- Holds and seals a junction box on the PET front film of a flexible solar panel. Screws are ruled out; 20,000 panels a year.
- Datum: centre of the box's flat foot, which is 89.7 x 21.7 mm with 2.85 mm corners. The long side lies across the panel.
- Openings in the foot, to be kept clear: two of 10 x 5 mm at 24 mm either side of centre, where copper conductors rise, and two of 6 x 11.5 mm at 36.5 mm. The first size is along the foot. Potting poured later must reach the film through all four.
- Load: 50 N on a cable in any direction, acting 64 mm from centre along the foot and 8.5 mm above it.
- The panel is made flat, then bent to a radius down to 440 mm, across the foot's short side.
- Height left under a sliding hatch: 0.9 mm between film and foot.
- Salt spray, sun, -30 to 80 C; IP65.

Without screws, the joint must carry the cable pull, keep water out and let the film bend beneath a rigid foot.

I use neutral-cure silicone, which stays soft in frost and gives off no acid beside the copper. It is laid as a bead on plasma-treated film, and the box presses it flat in a jig.

- **Thickness 0.6 mm:** on a 440 mm roof the film drops 10.85²/(2 x 440) = 0.13 mm at the foot's long edges. That is a little over a fifth of the bed's thickness, which rubber can follow. It also leaves 0.3 mm of the height allowed.
- **Area:** about 1,700 mm2 is bonded under the foot. A pull straight up gives 50/1,700 + 50 x 64/23,400 = 0.17 MPa.
- **Openings:** they match those of the foot. At least 5 mm of bond remains between any of them and the outside.
- **Outline:** 91.6 x 23.6 mm, so a bead stands out 0.95 mm all round and shows that the joint is full.

Pull and sealing are still to be tested.

The model, in FreeCAD:

```python
"""Adhesive bed. Neutral-cure silicone on plasma-treated film; it takes up heat movement, and stands out as a bead round the box."""

import math
import FreeCAD as App
import Part
from FreeCAD import Vector

TAIL_X = 24
BED_T, BEAD = 0.6, 0.8
BOX_L = 90
BOX_W = 22
BOX_R = 3
WALL = 2
DRAFT = 1
SLOPE = math.tan(math.radians(DRAFT))
WINDOW_L = 10
WINDOW_W = 5
RIB_Y = 5.6
LEDGE_Z = 8
LEDGE_WINDOW = 6
HOOK_X = 36.5


def block(length, width, x=0):
    """Block as thick as the bed, centred on x, with its top at z = 0."""
    return Part.makeBox(length, width, BED_T, Vector(x - length / 2, -width / 2, -BED_T))


def round_corners(shape, radius):
    """Fillet the upright edges of a block."""
    return shape.makeFillet(radius, [e for e in shape.Edges if e.BoundBox.ZLength > BED_T / 2])


def box_windows():
    """Openings in the bed, in line with those of the foot; 4.5 mm or more of bond lies round each."""
    windows = []
    for side in (-1, 1):
        windows.append(round_corners(block(WINDOW_L, WINDOW_W, side * TAIL_X), BOX_R - WALL))
        windows.append(block(LEDGE_WINDOW, 2 * (RIB_Y + LEDGE_Z * SLOPE), side * HOOK_X))
    return windows


bed = round_corners(block(BOX_L + 2 * BEAD, BOX_W + 2 * BEAD), BOX_R + BEAD)
bed = bed.cut(box_windows())

result = bed
Part.show(result)
```
